This link joins the shoulder and elbow of a small robot's arm and houses both drives. With the shoulder's axis as datum, the elbow's axis lies 108 mm along and 16 mm up. Both servos measure 28.5 × 46.5 × 34 mm, with their axes 11.25 mm from one end and horns 19 mm off the middle plane. One turns on the shoulder's axis, between brackets 22 mm to either side; opposite its horn sits a hollow idler, as large and as far out as the horn. The other, 49.2 mm along and 2 mm down, drives the elbow by a 6 mm belt lying 21 to 27.5 mm off the middle plane; it must shift 0.5 mm either way for tension. The forearm's lug is 30 mm wide and runs in a 15 × 21 × 4 mm bearing on the belt's side and a 4 × 9 × 4 mm one opposite. The forearm folds back to 20° above the link and opens 160° from there, to straight. Peak torques are 3.8 N m at the shoulder and 1.7 at the elbow, with 137 N in the belt. Four leads come in through the idler, on the belt's side: one for each of these servos, and the wrist servo's and the camera's, which go on over the belt. A floor screwed to both servos shuts the link from below; a guard and a cover, held by two 2.9 mm tapping screws, shut the belt's case. Two a year.

Two servo bays, a belt case and a fork in one piece would be a long milling job, so I sinter the arm in PA12. The servos' cases are screwed in and stiffen it.

The body is 41 mm wide, which leaves 1.5 mm to each bracket. Its side walls are 3.3 mm thick, and it is open below so that servos and horns slide in. The elbow servo's screw holes are slots of ±0.5 mm, and an end wall takes an insert for the set screw that pushes the servo to tighten the belt.

The fork is 31 mm wide inside, 0.5 mm clear of the lug on each side, with 5 mm cheeks. Each bearing seat is bored 0.1 mm over size for bonding, because sintered nylon can't promise a press fit.

The belt runs in a case on one side, reaching 28.8 mm from the middle. A separate shaft in the case's nose takes the leads, away from the belt.

The model, in FreeCAD:

```python
"""Upper arm."""

import math
import FreeCAD as App
import Part
from FreeCAD import Vector

SERVO_NOSE, SERVO_TAIL, SERVO_HALF, SERVO_FACE = 11.25, 35.25, 14.25, 17
SERVO_HOLES = [(x, z) for x in (4, 28) for z in (-6, 6)]
HORN_D = 20.5
HORN_TOP = 19
HORN_PILOT = 8
SEAT, LOOSE = 0.15, 0.3  # room on each side of a servo in its pocket; play of a pilot that stays as sintered
PLUG_WAY = (10.4, 4.6)  # passes a servo's plug, JST EHR-3, 9.5 x 3.8
CLEAR = {2: 2.4, 2.2: 2.6, 2.5: 2.9, 2.9: 3.3, 3: 3.4}
PILOT = {2.2: 1.7, 2.9: 2.2}  # tapping screws in nylon
B684, B6702 = (4, 9, 4), (15, 21, 4)  # bore, outside, width
BOND = 0.1
HOUSING = {size: size[1] + BOND for size in (B684, B6702)}
ARM_HALF = 20.5
ARM_TOP = 17
ARM_NOSE = 17
ARM_ROOM = SERVO_FACE + 0.2
FORK_HALF = 15.5
ELBOW, ELBOW_SERVO_Y = (108, 16), -2
BELT_PITCH = 3
BELT_TEETH = 67
PULLEY_TEETH = 26
BELT_CENTRES = (BELT_TEETH - PULLEY_TEETH) * BELT_PITCH / 2
BELT_SLOPE = math.degrees(math.asin((ELBOW[1] - ELBOW_SERVO_Y) / BELT_CENTRES))
ELBOW_SERVO = (ELBOW[0] - BELT_CENTRES * math.cos(math.radians(BELT_SLOPE)), ELBOW_SERVO_Y)
PULLEY_OUT = 27.5
PULLEY_FLANGE = 13
BELT_SETTING, JACK_SCREW_Y = 0.5, -10  # the belt's servo slides so far either way, pushed by a set screw
CASE_R = 15.8
CASE_WALL = 1.6
CASE_OUT = 28.8
CASE_NOSE = 21
LID_SCREWS = [(18, 0), (43.5, 0)]
CASE_BROW, LID_WAIST = (14, 8.5), (7, 5)  # the nose's upper corner; where the cover's waist begins, and its depth
GUARD_THICK, GUARD_PEG, LEAD_SHAFT = 0.8, 5, (-17.4, 3)  # the leads rise in a shaft of their own, and run on a guard over the belt
LID_RIM = CASE_OUT + GUARD_THICK
ARM_FLOOR_END, ARM_NOTCH, SERVO_GAP = 91, 60, (SERVO_TAIL + ELBOW_SERVO[0] - SERVO_NOSE) / 2  # the elbow's lead crosses the arm between the two servos
NOSE_FACET = (4, 11)  # how far the upper arm's nose is cut back at its sides, and from where
BLEND = [(20, 8), (29.5, -9), (40, 0), (42, 13.5)], [(26.8, 0), (29.7, -9), (40, 0), (31.4, 8.8)]  # foot and top of the slope from the upper arm to its belt case
NOSE_HOLE = (8, 7.5)
ALONG_X = Vector(1, 0, 0)
ALONG_Y = App.Placement(Vector(0, 0, 0), App.Rotation(Vector(0, 0, 1), Vector(1, 0, 0), Vector(0, 1, 0), "ZXY"))  # its points are (Z, X)


def polar(r, degrees, about=(0, 0)):
    return about[0] + r * math.cos(math.radians(degrees)), about[1] + r * math.sin(math.radians(degrees))


def pad(face, z0, z1, on=App.Placement()):
    """Extrudes a face between two heights over a plane."""
    solid = face.translated(Vector(0, 0, z0)).extrude(Vector(0, 0, z1 - z0))
    return solid.transformed(on.toMatrix())


def discs(d, z0, z1, at):
    return [Part.makeCylinder(d / 2, z1 - z0, place + Vector(0, 0, z0)) for place in at]


def outline(points):
    """A polygon."""
    return Part.Face(Part.makePolygon([Vector(*p) for p in (*points, points[0])]))


def mirrored(points):
    """Half of an outline, and its mirror image."""
    return [*points, *[(-p[0], *p[1:]) for p in reversed(points)]]


def block(x0, x1, y0, y1, z0, z1):
    return Part.makeBox(x1 - x0, y1 - y0, abs(z1 - z0), Vector(x0, y0, min(z0, z1)))


def contour(*steps):
    """A closed outline: a point is a straight line to it, two points are an arc through the first to the second."""
    edges = []
    here = steps[0]
    for step in (*steps[1:], steps[0]):
        if isinstance(step[0], tuple):
            edges.append(Part.Arc(Vector(*here), Vector(*step[0]), Vector(*step[1])).toShape())
            here = step[1]
        elif math.dist(here, step) > 1e-6:
            edges.append(Part.LineSegment(Vector(*here), Vector(*step)).toShape())
            here = step
    return Part.Face(Part.Wire(edges))


def hull(a, b, r):
    """The outline round two equal circles."""
    way = math.degrees(math.atan2(b[1] - a[1], b[0] - a[0]))
    return contour(polar(r, way - 90, a), polar(r, way - 90, b), (polar(r, way, b), polar(r, way + 90, b)),
                   polar(r, way + 90, a), (polar(r, way + 180, a), polar(r, way - 90, a)))


def seat(d, mouth, floor, at, lead=0.4):
    """A bore with a lead-in chamfer at its mouth."""
    way = math.copysign(lead, floor - mouth)
    profile = outline([(0, 0, mouth), (d / 2 + lead, 0, mouth), (d / 2, 0, mouth + way), (d / 2, 0, floor), (0, 0, floor)])
    return profile.revolve(Vector(0, 0, 0), Vector(0, 0, 1), 360).translated(at)


def countersink(size, places, slide=0):
    """Holes for countersunk screws (ISO 10642) whose heads face +Y; slide draws them out along X, either way."""
    head, hole = 1.12 * size, CLEAR[size] / 2
    side = [(head, 0.5), (head, 0), (hole, hole - head), (hole, -5)]
    holes = []
    for place in places:
        for x in sorted({-slide, slide}):
            inward = -1 if x > 0 else 1
            profile = outline([(inward * r, y, 0) for r, y in [(0, 0.5), *side, (0, -5)]])
            holes.append(profile.revolve(Vector(0, 0, 0), Vector(0, 1, 0), 360).translated(place + Vector(x, 0, 0)))
        if slide:
            profile = outline([(-slide, y, z) for z, y in mirrored(side)])
            holes.append(profile.extrude(Vector(2 * slide, 0, 0)).translated(place))
    return holes


def case_outline():
    """Round both pulleys, with a nose for the leads; X runs from the servo to the joint."""
    r = CASE_R
    return contour((0, -r), (BELT_CENTRES, -r), ((BELT_CENTRES + r, 0), (BELT_CENTRES, r)), (-CASE_BROW[0], r), (-CASE_NOSE, CASE_BROW[1]), (-CASE_NOSE, -3), polar(r, 225),
                   (polar(r, 250), (0, -r)))


def lid_outline(inset=0):
    r, nose, (start, waist) = CASE_R - 0.6 - inset, CASE_NOSE - 0.6 - inset, LID_WAIST
    return contour((0, -r), (BELT_CENTRES, -r), ((BELT_CENTRES + r, 0), (BELT_CENTRES, r)), (((start + BELT_CENTRES) / 2, r - waist), (start, r)),
                   (inset / 2 - CASE_BROW[0], r), (-nose, CASE_BROW[1] - inset / 2), (-nose, inset / 2 - 2.6), polar(r, 225), (polar(r, 250), (0, -r)))


def lead_shaft(z0, z1):
    (x, y), (length, width) = LEAD_SHAFT, PLUG_WAY
    shaft = block(x - width / 2, x + width / 2, y - length / 2, y + length / 2, z0, z1)
    return shaft.makeFillet(1, [e for e in shaft.Edges if e.BoundBox.ZLength > 1])


def belt_case(body, at):
    """The belt's case on a link's -Z side, the bearing seats of the joint that it drives, and the way in for the servo's horn."""
    joint = at.multVec(Vector(BELT_CENTRES, 0, 0))
    screws = [at.multVec(Vector(*s)) for s in LID_SCREWS]
    room = hull((0, 0), (BELT_CENTRES, 0), CASE_R - CASE_WALL)
    body = body.fuse(pad(case_outline(), -CASE_OUT, -ARM_ROOM, at)).removeSplitter()
    body = body.cut(pad(room, -PULLEY_OUT, -ARM_HALF, at))
    mouth = pad(lid_outline(1.2), -CASE_OUT, -PULLEY_OUT).common(pad(room, -CASE_OUT, -PULLEY_OUT))
    body = body.cut(mouth.transformed(at.toMatrix()))
    body = body.cut(lead_shaft(-CASE_OUT, -ARM_ROOM).transformed(at.toMatrix()))
    for disc in discs(2 * PULLEY_FLANGE + 0.4 + 2 * BELT_SETTING, -CASE_OUT, -PULLEY_OUT, [at.Base, joint]):
        body = body.cut(disc)
    body = body.fuse(discs(6, -CASE_OUT, -ARM_HALF, screws)).removeSplitter()
    body = body.fuse(discs(GUARD_PEG, LOOSE - LID_RIM, -CASE_OUT, screws)).removeSplitter()
    body = body.cut(discs(PILOT[2.9], -LID_RIM, -ARM_HALF + 1, screws))
    x, y = at.Base.x, at.Base.y
    horn = HORN_D / 2 + LOOSE + BELT_SETTING
    body = body.cut(discs(2 * horn, -ARM_HALF, -ARM_ROOM, [at.Base]))
    body = body.cut(block(x - horn + 0.2, x + horn - 0.2, y - 25, y, -HORN_TOP - 0.3, -ARM_ROOM))
    body = body.cut(block(x - HORN_PILOT / 2 - 0.3, x + HORN_PILOT / 2 + 0.3, y - 25, y, -ARM_HALF - 0.3, -ARM_ROOM))
    body = body.cut(seat(HOUSING[B6702], -ARM_HALF, B6702[2] - ARM_HALF, joint))
    body = body.cut(discs(19, -ARM_HALF, 0, [joint]))
    body = body.cut(seat(HOUSING[B684], ARM_HALF, ARM_HALF - B684[2], joint, 0.3))
    return body.cut(discs(7.4, 0, ARM_HALF, [joint])).removeSplitter()


ELBOW_CASE = App.Placement(Vector(*ELBOW_SERVO), App.Rotation(Vector(0, 0, 1), BELT_SLOPE))
SCREW_HEAD = ARM_TOP - 0.25  # the heads lie a little under the face
SHOULDER_SCREWS = [Vector(x, SCREW_HEAD, z) for x, z in SERVO_HOLES]
ELBOW_SCREWS = [Vector(ELBOW_SERVO[0] + x, ELBOW_SERVO_Y + SCREW_HEAD, z) for x, z in SERVO_HOLES[:2]]

room, low = SERVO_HALF + SEAT, ELBOW_SERVO_Y - ARM_TOP
over, under = polar(CASE_R, 90 + BELT_SLOPE, ELBOW), polar(CASE_R, -42, ELBOW)
knee = (over[0] - (over[1] - ARM_TOP) / math.tan(math.radians(BELT_SLOPE)), ARM_TOP)
nose, r = 12 - ARM_NOSE, 12
arm = pad(contour((nose, ARM_TOP), (polar(r, 135, (nose, ARM_TOP - r)), (-ARM_NOSE, ARM_TOP - r)), (-ARM_NOSE, r - ARM_TOP),
                  (polar(r, 225, (nose, r - ARM_TOP)), (nose, -ARM_TOP)),
                  (32, -ARM_TOP), (38, low), (ARM_FLOOR_END + 3, low), under, (polar(CASE_R, 30, ELBOW), over), knee), -ARM_HALF, ARM_HALF)
for z in (-ARM_HALF, ARM_HALF):
    arm = arm.makeFillet(3, [e for e in arm.Edges if abs(e.CenterOfMass.z - z) < 1e-4 and e.CenterOfMass.y > -16])
arm = arm.cut(block(-SERVO_NOSE - 0.2, ARM_FLOOR_END, low, room, -ARM_ROOM, ARM_ROOM))
arm = arm.fuse(block(ELBOW_SERVO[0] - 2, ARM_NOTCH, ELBOW_SERVO_Y + room, ARM_TOP - 1, -ARM_ROOM, ARM_ROOM)).removeSplitter()
arm = arm.cut(pad(outline([(ARM_NOTCH, 6), (ARM_FLOOR_END + 2, 6), (ARM_FLOOR_END + 2, low), (130, low), (130, 40), (ARM_NOTCH, 40)]), -FORK_HALF, FORK_HALF))
for side in (-1, 1):
    facet = outline([(side * NOSE_FACET[1], -ARM_NOSE), (side * ARM_HALF, -ARM_NOSE), (side * ARM_HALF, NOSE_FACET[0] - ARM_NOSE)])
    arm = arm.cut(pad(facet, -ARM_TOP, ARM_TOP, ALONG_Y))
for side in (-1, 1):  # the horn and the idler slide in from below
    arm = arm.cut(pad(hull((0, 0), (0, -25), 11.4), side * ARM_ROOM, side * ARM_HALF))
slope = [Part.makePolygon([Vector(x, y, z) for x, y in (*points, points[0])]) for z, points in zip((-ARM_HALF, -PULLEY_OUT), BLEND)]
arm = arm.fuse(Part.makeLoft(slope, True, True)).removeSplitter()
arm = belt_case(arm, ELBOW_CASE)
arm = arm.cut(Part.makeCylinder(3 / 2, 3, Vector(-ARM_NOSE, *NOSE_HOLE), ALONG_X))
for hole in countersink(2.5, SHOULDER_SCREWS) + countersink(2.5, ELBOW_SCREWS, BELT_SETTING):
    arm = arm.cut(hole)
for s in ELBOW_SCREWS:
    arm = arm.cut(pad(hull((s.z, s.x - BELT_SETTING), (s.z, s.x + BELT_SETTING), 2.9), s.y + 0.3, ARM_TOP, ALONG_Y))
jack_screw = Vector(ARM_FLOOR_END - 4, JACK_SCREW_Y, 0)
arm = arm.fuse(Part.makeCylinder(8 / 2, 4, jack_screw, ALONG_X)).removeSplitter()
arm = arm.cut(Part.makeCylinder(4 / 2, 4, jack_screw, ALONG_X))
arm = arm.cut(Part.makeCylinder(CLEAR[3] / 2, 2, Vector(ARM_FLOOR_END, JACK_SCREW_Y, 0), ALONG_X))
for side, span in ((-1, (26, SERVO_GAP)), (1, (SERVO_TAIL, ELBOW_SERVO[0]))):  # the leads slide up in these with their servos
    arm = arm.cut(block(*span, low, 2, side * ARM_ROOM, side * (HORN_TOP + LOOSE)))

result = arm.removeSplitter()
Part.show(result)
```
